Design the lower end wall of a 2.9 kg wall-hung resistor unit. It also carries the unit's two lower fixings. Measure from its outer face and from the wall.

- Wall screws: two M5, 50 mm apart, 7.5 mm outside the outer face. The unit is lowered onto them half driven. A 10 g shock puts 71 N on each, away from the wall.
- Body: inside width 93 mm. Its back lies 6 to 7.5 mm off the wall, with an 88.4 mm wide notch for this part.
- Side screws: M4, 9.5 mm inboard, heights 25 and 85 mm.
- Cover: inner face at height 143.5 mm; M4 screws 8.5 mm inboard, ±34.5 mm from the centre.
- A shelf at height 70 to 71.5 mm parts a hot duct below from a wiring room above. The duct needs 15 cm² of inlet; the room needs some air.
- Cables enter just above the shelf through a bought bush for a 28 mm hole in 1.5 mm sheet, flange 35.5 mm. The shelf's edge, 2.5 mm inboard, has a notch 22 mm wide and 2.5 mm deep that clears this flange.
- No opening may pass a 12 mm finger.
- 2,000 a year.

One piece of 1.5 mm DC01 serves as wall, foot and screw carrier. It is turret punched, since one tool makes all 24 vents and others form the screw collars, then bent and powder coated.

Eighteen slots of 27.5 x 3.5 mm below the shelf give 16.9 cm²; six near the front air the wiring room. The bush hole is centred at 86.5 mm, which keeps its flange 0.8 mm above the top duct slot.

The foot reaches 15 mm out. Its two 6 mm notches are open at the edge and flared to 10 mm, so they find the half-driven screws as the unit comes down. At 71 N and 7.5 mm, a 25 mm strip of foot sees about 57 MPa.

Side flanges 18 mm deep and a front flange of 22 mm carry M4 collars on their inner faces. Sheet and collar give 3 mm of thread, 4.3 pitches. Over the flanges it is 92.4 mm wide, 0.6 mm less than the body. The side flanges start at 11 mm, clear of the body's bends.

The part in FreeCAD (millimetres):

```python
"""Bottom end plate."""

import math

import FreeCAD as App
import Part
from FreeCAD import Vector

T = 1.5  # one gauge for case and shelf
BEND_R = 1.5
CORNER = BEND_R + T
M4 = 4
COLLAR_H = 1.5  # extruded and tapped M4: four pitches, all that this gauge gives
WIDTH, LENGTH, HEIGHT = 96, 245, 145
BODY_PLAY = 0.6
INSIDE = WIDTH - 2 * T - BODY_PLAY  # over the flanges of end plates and shelf
SIDE_SCREW_Y = 113
LOW_SCREW_Z = 25
HIGH_SCREW_Z = 85
PLATE_W, PLATE_H = INSIDE - 2 * CORNER, HEIGHT - T
SIDE_FLANGE, TOP_FLANGE = 18, 22
FLANGE_FROM, FLANGE_TO = 11, PLATE_H - CORNER
FOOT, FOOT_CHAMFER = 15, 5
FIXING_X, FIXING_Y, FIXING_D = 50, 260, 6  # M5 wall screws: two here, a third at the unit's upper end, 260 away
FIXING_OUT = (FIXING_Y - LENGTH) / 2
NOTCH_LEAD = 2
VENT_L, VENT_W, VENT_COLUMNS, VENT_PITCH = 27.5, 3.5, 39, 6.4
DUCT_VENTS, FRONT_VENTS = (15, 9), (115.5, 3)  # lowest z, rows
BUSH_Z = 86.5
BUSH_HOLE = 28
COVER_SCREW_X = 34.5
NOTCH_Y = -114


def bent_section(*corners):
    """Section of bent sheet about a line through the middle of its thickness."""
    points = [Vector(x, y, 0) for x, y in corners]
    runs = [(b - a).normalize() for a, b in zip(points, points[1:])]
    middle_r = BEND_R + T / 2
    sides, ends = [], []
    for offset in (T / 2, -T / 2):
        first = points[0] + Vector(-runs[0].y, runs[0].x, 0) * offset
        last = points[-1] + Vector(-runs[-1].y, runs[-1].x, 0) * offset
        edges, start = [], first
        for corner, u, v in zip(points[1:], runs, runs[1:]):  # square bends
            centre = corner + (v - u) * middle_r
            r = middle_r - offset * u.cross(v).z
            bend_start, bend_end = centre - v * r, centre + u * r
            bend_middle = centre + (u - v) * (r / math.sqrt(2))
            edges.append(Part.LineSegment(start, bend_start).toShape())
            edges.append(Part.Arc(bend_start, bend_middle, bend_end).toShape())
            start = bend_end
        edges.append(Part.LineSegment(start, last).toShape())
        sides.append(edges)
        ends.append((first, last))
    (first_a, last_a), (first_b, last_b) = ends
    outline = sides[0] + [Part.LineSegment(last_a, last_b).toShape()]
    outline += sides[1][::-1] + [Part.LineSegment(first_b, first_a).toShape()]
    return Part.Face(Part.Wire(outline))


def channel(width, height):
    """A U of these outside sizes, its back on the x axis."""
    x = (width - T) / 2
    return bent_section((-x, height), (-x, T / 2), (x, T / 2), (x, height))


def slot(length, width):
    """Cutter for a slot of this overall length along x, one sheet thick."""
    x, r = (length - width) / 2, width / 2
    outline = Part.Wire([
        Part.LineSegment(Vector(-x, -r, 0), Vector(x, -r, 0)).toShape(),
        Part.Arc(Vector(x, -r, 0), Vector(x + r, 0, 0), Vector(x, r, 0)).toShape(),
        Part.LineSegment(Vector(x, r, 0), Vector(-x, r, 0)).toShape(),
        Part.Arc(Vector(-x, r, 0), Vector(-x - r, 0, 0), Vector(-x, -r, 0)).toShape(),
    ])
    return Part.Face(outline).extrude(Vector(0, 0, T))


def tapped_collars(plate, places, sheet=T, height=COLLAR_H):
    """Collars that rise from the sheet's face at each place, tapped M4."""
    collars = [Part.makeCylinder((M4 + sheet) / 2, height, p, d) for p, d in places]
    threads = [Part.makeCylinder(M4 / 2, sheet + height, p - d * sheet, d) for p, d in places]
    return plate.fuse(collars).cut(threads)


def end_plate(vents, cover_screw_in):
    """Outer face on y = 0, flanges toward +y, foot toward -y."""
    section = bent_section((-FOOT, T / 2), (T / 2, T / 2), (T / 2, PLATE_H - T / 2), (TOP_FLANGE, PLATE_H - T / 2))
    # x to y, y to z
    section.Placement = App.Placement(Vector(-PLATE_W / 2, 0, 0), App.Rotation(Vector(1, 1, 1), 120))
    plate = section.extrude(Vector(PLATE_W, 0, 0))
    foot_corners = [e for e in plate.Edges if e.CenterOfMass.y < -FOOT + 0.01 and abs(e.Length - T) < 0.01]
    plate = plate.makeChamfer(FOOT_CHAMFER, foot_corners)

    flanges = channel(INSIDE, SIDE_FLANGE).extrude(Vector(0, 0, FLANGE_TO - FLANGE_FROM))
    flanges.translate(Vector(0, 0, FLANGE_FROM))
    plate = plate.fuse(flanges).removeSplitter()

    cutters = []
    for lowest, rows in vents:
        for row in range(rows):
            for s in (-1, 1):
                vent = slot(VENT_L, VENT_W)
                vent.Placement = App.Placement(
                    Vector(s * VENT_COLUMNS / 2, T, lowest + row * VENT_PITCH),
                    App.Rotation(Vector(1, 0, 0), 90),
                )
                cutters.append(vent)
    plate = plate.cut(cutters)

    places = []
    for s in (-1, 1):
        for z in (LOW_SCREW_Z, HIGH_SCREW_Z):
            places.append((Vector(s * (INSIDE / 2 - T), LENGTH / 2 - SIDE_SCREW_Y, z), Vector(-s, 0, 0)))
        places.append((Vector(s * COVER_SCREW_X, cover_screw_in, PLATE_H - T), Vector(0, 0, -1)))
    return tapped_collars(plate, places)


plate = end_plate([DUCT_VENTS, FRONT_VENTS], LENGTH / 2 + NOTCH_Y)
plate = plate.cut(Part.makeCylinder(BUSH_HOLE / 2, T, Vector(0, 0, BUSH_Z), Vector(0, 1, 0)))

lead = FIXING_D / 2 + NOTCH_LEAD
for x in (-FIXING_X / 2, FIXING_X / 2):
    notch = slot(2 * (FOOT - FIXING_OUT) + FIXING_D, FIXING_D)
    notch.Placement = App.Placement(Vector(x, -FOOT, 0), App.Rotation(Vector(0, 0, 1), 90))
    diamond = Part.makePolygon([
        Vector(x + lead, -FOOT, 0),
        Vector(x, -FOOT + lead, 0),
        Vector(x - lead, -FOOT, 0),
        Vector(x, -FOOT - lead, 0),
        Vector(x + lead, -FOOT, 0),
    ])
    plate = plate.cut(notch).cut(Part.Face(diamond).extrude(Vector(0, 0, T)))

result = plate.removeSplitter()
Part.show(result)
```
